At each end of a scrubbing roller, a holder carries a sealed 15 × 35 × 11 mm ball bearing on the outer face of a 5 mm plate, which has a 42.3 mm hole and three M5 threads on a 58 mm circle. The bearing's inner side must lie 3.5 mm inside that face, where the shaft has its shoulder, and at the driven end a pulley turns 11.5 mm outside the face. Belt and roller load the bearing with about 600 N, the place is wet and gritty, one holder comes off with its plate whenever the roller is changed, and 600 are needed a year.

The pulley leaves 11.5 mm outside the plate, and bearing and end wall need 14.5 mm. So I sink the bearing 3.5 mm into the plate's hole, and the cup ends 11 mm out, 0.5 mm short of the pulley.

It is all round, so I turn it from aluminium bar and drill three holes. The load is mild: 600 / (35 × 11) = 1.6 MPa on the seat.

The seat is bored to 34.98 mm, a light press that keeps the bearing in the cup when the roller is changed. A 3.5 mm end wall stops the outer ring, and its 28 mm opening leaves the inner ring and shaft free. Outside, a 42 mm spigot centres the cup in the plate's hole. The 72 mm flange is 5 mm thick, and the low heads of its M5 screws stay under the pulley.

The part in FreeCAD (millimetres):

```python
"""Bearing cup. z = 0 lies on the plate; it takes a 6202 bearing."""

import math
import FreeCAD as App
import Part
from FreeCAD import Vector

TIGHT = 0.01
UP = Vector(0, 0, 1)


def sin(a):
    return math.sin(math.radians(a))


def cos(a):
    return math.cos(math.radians(a))


def ring_of(r, count, start=0.0):
    return [(r * cos(start + 360 * k / count), r * sin(start + 360 * k / count)) for k in range(count)]


def bores(part, d, depth, places):
    """Round holes in the part, down from each place."""
    return part.cut([Part.makeCylinder(d / 2, depth, place, -UP) for place in places])


def turned(profile):
    """Revolves a half section (radius, z) about z."""
    points = [Vector(r, 0, z) for r, z in profile]
    face = Part.Face(Part.makePolygon(points + points[:1]))
    return face.revolve(Vector(0, 0, 0), UP, 360)


p = turned([(17.5 - TIGHT, -3), (18, -3.5), (20.5, -3.5), (21, -3), (21, 0), (36, 0), (36, 5), (22, 5), (22, 10), (21, 11), (14, 11), (14, 7.5), (17.5 - TIGHT, 7.5)])
p = bores(p, 5.5, 5, [Vector(x, y, 5) for x, y in ring_of(29, 3, 90)])

result = p.removeSplitter()
Part.show(result)
```
